Two free-running wheels of a 21 g solar toy car are joined by this axle, which turns dry in two plastic lugs whose middles are 39.2 mm apart. The wheels are pushed on by hand until their blind bores seat on its ends, with the bore floors 64 mm apart, and that distance sets the end play: each wheel pushes a tight 2.7 mm long plastic spacer ahead of it, which stops 0.3 mm short of the lug. The treads' middles are 57.8 mm apart, and the bores in wheels, spacers and lugs will be made to suit the axle. Each wheel carries up to 12.5 N when a child leans on the car, a 15 N knock can strike a wheel's side 13.8 mm from the axis, friction must stay as low as possible, and 100,000 are needed a year.

Friction torque grows with diameter, so I want the thinnest axle that survives handling. Leaning on the car gives 12.5 N × 9.3 mm = 116 N mm at a lug. The side knock is worse, at 15 × 13.8 = 207 N mm. At 2 mm diameter that is 207 / 0.785 = 264 MPa, which C45 steel stands. At 1.5 mm it would be about 625 MPa, and the axle could bend.

The axle is plain drawn wire, cut to 64 mm and nickel-plated against rust. It has no shoulders or knurl, because the wheels find their places on its ends and the same smooth surface runs in the lugs. The length is therefore a size to hold, and so is the diameter over the nickel, since the wheels grip by that alone.

Both ends are pointed with a 0.3 mm chamfer, which starts them in the lugs and the tight wheel bores.

The model, in OpenSCAD:

```openscad
// Axle.

$fn = 96;

LEAD_IN = 0.3;
AXLE_D = 2;
END_GAP = 0.3;  // between each lug and its spacer, with the wheels pushed home on the axle's ends
HUB_OUT = 1;
HUB_BORE_L = 8.2;
SPACER_L = 2.7;
DECK_W = 40;
LUG_OUT = 0.8;
LUG_X = DECK_W / 2 + LUG_OUT;
SPACER_X = LUG_X + END_GAP;
WHEEL_X = SPACER_X + SPACER_L + HUB_OUT;
HUB_FLOOR = HUB_BORE_L - HUB_OUT;
AXLE_L = 2 * (WHEEL_X + HUB_FLOOR);  // 64, from floor to floor

module axle(length) {
    r = AXLE_D / 2;
    rotate_extrude()
        polygon([
            [0, -length / 2],
            [r - LEAD_IN, -length / 2],
            [r, -length / 2 + LEAD_IN],
            [r, length / 2 - LEAD_IN],
            [r - LEAD_IN, length / 2],
            [0, length / 2]
        ]);
}

axle(AXLE_L);
```
